This sprung bolt stops a 0.55 kg battery from sliding backward out of a drone, and a thumb at the battery's rear frees it. Take the underside of the aircraft's 1.6 mm deck as height zero and the aft edge of the deck's 19 mm wide window as length zero: the battery's lid has an 18.5 mm slot from 0.4 to 3.4 mm ahead and lies 0.4 to 1.6 mm down, its floor is 37.8 mm down, a bulkhead stands 3.15 mm ahead, with a 0.8 mm radius at its foot, and the rear wall's outside is 9.4 mm aft. Under the lid that wall has a notch 4.8 mm deep, 11.2 mm wide at the top and 10.5 mm at the bottom. A spring 4.2 mm across stands on the floor 3.4 mm aft, 6 mm long at rest and giving about 2 N; allow 5 g in a hard stop, dry air, and 3,000 pieces a year.

A hard stop puts 0.55 x 9.81 x 5 = 27 N on the bolt, and it must still slide freely each time. Acetal slides well on other plastics without grease, and one moulding can be bolt, spring seat and thumb tab together.

The bolt is 18 mm wide and about 2.4 mm thick. It rises 1.5 mm into the deck, so the stop loads it with only 27 N / (18 x 1.5 mm) = 1 MPa. Pressed down 1.9 mm, its top lies 0.4 mm below the deck, and its foot meets the battery's floor.

The front of its tip is a ramp. Pushing the battery in therefore presses the bolt down by itself, while the square back face holds.

A shelf over the spring takes its push, and the 10 mm wide tab rests under the lid as the upper stop. The tab runs 6 mm past the rear wall for the thumb.

The part in CadQuery (millimetres):

```python
"""Battery latch. A sprung bolt that stands up into the deck; the thumb presses its tab down.

The deck's underside lies at z = -5, and the aft edge of its window at y = 104.6; +y points aft.
"""

import math
import cadquery as cq

DRAFT = 0.7
ROOT_R = 0.8  # on the front edge of the bolt's foot, to clear the radius at the bulkhead's foot
SPRING_FITTED = 6.0
DECK_LOW = -5
DECK_TOP = -3.4
PACK_REAR = 114
PACK_TOP = -6.6
PACK_LOW = -44
PACK_WALL = 1.2
LATCH_FACE = 104
LATCH_HALF = 9
LATCH_TRAVEL = 1.9


def outline(corners, x, inset=0):
    """A closed wire at x through convex, counter-clockwise corners (y, z) or (y, z, radius), moved inward by inset."""
    points = [cq.Vector(c[0], c[1]) for c in corners]
    turns = []
    for k, point in enumerate(points):
        come = (point - points[k - 1]).normalized()
        go = (points[(k + 1) % len(points)] - point).normalized()
        turn = math.atan2(come.cross(go).z, come.dot(go))
        inward = cq.Vector(-come.y - go.y, come.x + go.x).normalized()
        point = point + inward * (inset / math.cos(turn / 2))
        if len(corners[k]) < 3:
            turns.append([point])
            continue
        radius = corners[k][2] - inset
        run = radius * math.tan(turn / 2)
        middle = point + inward * (radius * (1 / math.cos(turn / 2) - 1))
        turns.append([point - come * run, middle, point + go * run])

    start = turns[0][-1]
    wire = cq.Workplane("YZ", origin=(x, 0, 0)).moveTo(start.x, start.y)
    for turn in turns[1:] + turns[:1]:
        wire = wire.lineTo(turn[0].x, turn[0].y)
        if len(turn) == 3:
            wire = wire.threePointArc((turn[1].x, turn[1].y), (turn[2].x, turn[2].y))
    return wire.wire().val()


def two_way(corners, half):
    """An extrusion to both sides of its parting plane, with draft on each."""
    inset = half * math.tan(math.radians(DRAFT))
    sections = [outline(corners, -half, inset), outline(corners, 0), outline(corners, half, inset)]
    return cq.Workplane(obj=cq.Solid.makeLoft(sections, True))


floor, face = PACK_LOW + PACK_WALL, LATCH_FACE
low, shelf = floor + LATCH_TRAVEL, floor + SPRING_FITTED

bolt = two_way(
    [
        (face - 2.35, low, ROOT_R),
        (face - 0.15, low),
        (face, PACK_TOP - 3),
        (face, DECK_TOP - 0.1),
        (face - 0.8, DECK_TOP - 0.1),
        (face - 2.6, DECK_LOW - 0.2),
    ],
    LATCH_HALF,
)
spring_seat = two_way(
    [(face - 1, shelf), (face + 7, shelf), (face + 7, shelf + 2), (face - 1, shelf + 2)],
    5,
)
tab = two_way(
    [
        (face - 1, PACK_TOP - 2.4),
        (PACK_REAR + 6, PACK_TOP - 2.4, 1),
        (PACK_REAR + 6, PACK_TOP, 1),
        (face - 1, PACK_TOP),
    ],
    5,
)

result = bolt.union(spring_seat).union(tab)
```
